This plate closes the centre of a small quadcopter's frame from above: it clamps a cross beam, nose arm and tail boom against a second plate, 8 mm below between mid-planes, and carries the electronics. With x to the right of the centreline and y forward of the side motors' line, in mm, M3 screws pass at (±15.25, 14.75), (±15.25, 45.25), (±44, -104), (±63, -86), (±63, -10), (±41, -119), (±79, -10) and (±80, -81), and screws into a plastic cover at (±34, 53). The power board's standoffs at (±44, -12) and (±44, -89) and two boom bolts at (±11, -52) need M3 threads fixed in the plate, a battery socket 14 by 32 mm hangs through it at (42, -65), a hard landing pushes the boom up with 350 N at y = -245, and we build 40 a year.

The plate works mostly in its own plane. At y = -73, where all three windows lie side by side, the landing's moment is 350 N × 172 mm = 60 N m, which over 8 mm makes a push of 7,500 N at most. Sheet 2 mm thick is enough: 44.5 mm of width remains there, and the stress is 85 MPa, against a yield near 275.

Two millimetres is too thin to tap well, so six 4.2 mm holes take pressed-in nuts and standoffs. That decides for 6061-T6, which is soft enough to flow round them.

The outline, 170 × 184 mm, is routed and tapers at both ends. The right window passes the battery socket with 2 mm to spare behind it. Its mirror image on the left and a third window at the rear save weight, and small leads pass through the side windows. Screws into metal get 3.2 mm holes, and the two into the plastic cover get 3.6 mm.

CAD program (CadQuery, mm):

```python
"""Top plate."""

import cadquery as cq

DECK_T = 2
LOOSE_HOLE = 3.6
M3_HOLE = 3.2
CLINCH_HOLE = 4.2
CORNER_R = 4
BEAM_Y = -10


def pairs(*places):
    """Each place and its twin on the left."""
    return [(side * x, *rest) for x, *rest in places for side in (1, -1)]


def whole(half):
    """A symmetric outline from its right half."""
    return [*half, *((-x, y) for x, y in reversed(half) if x)]


TOP_PLATE_HALF = [(40, 60), (85, 8), (85, -86), (47, -124)]
TOP_PLATE_WINDOW = [(26, -28), (77, -28), (77, -73), (53, -83), (26, -83)]  # the battery socket hangs through the right one
TOP_PLATE_REAR_WINDOW = [(10, -64), (18, -90), (33, -97), (33, -115)]
BOOM_BOLTS = pairs((11, -52))
DAMPERS = pairs((44, -104), (63, -86), (63, BEAM_Y))
COVER_SCREWS, FRAME_SCREWS = pairs((80, -81)), pairs((41, -119), (79, BEAM_Y))
POWER_SCREWS = pairs((44, -12), (44, -89))
FC_Y = 30
FC_HOLES = 30.5
FC_SCREWS = pairs((FC_HOLES / 2, FC_Y - FC_HOLES / 2), (FC_HOLES / 2, FC_Y + FC_HOLES / 2))
NOSE_POSTS = pairs((34, 53))


def outline(points, radius=CORNER_R):
    """A polygon with rounded corners, as thick as the deck."""
    return cq.Workplane("XY").polyline(points).close().extrude(DECK_T).edges("|Z").fillet(radius)


window = outline(TOP_PLATE_WINDOW)
plate = (
    outline(whole(TOP_PLATE_HALF))
    .cut(window)
    .cut(window.mirror("YZ"))
    .cut(outline(whole(TOP_PLATE_REAR_WINDOW)))
)

result = (
    plate.faces(">Z")
    .workplane(origin=(0, 0, DECK_T))
    .pushPoints(FC_SCREWS + DAMPERS + FRAME_SCREWS + COVER_SCREWS)
    .hole(M3_HOLE)
    .pushPoints(NOSE_POSTS)
    .hole(LOOSE_HOLE)
    .pushPoints(POWER_SCREWS + BOOM_BOLTS)
    .hole(CLINCH_HOLE)
)
```
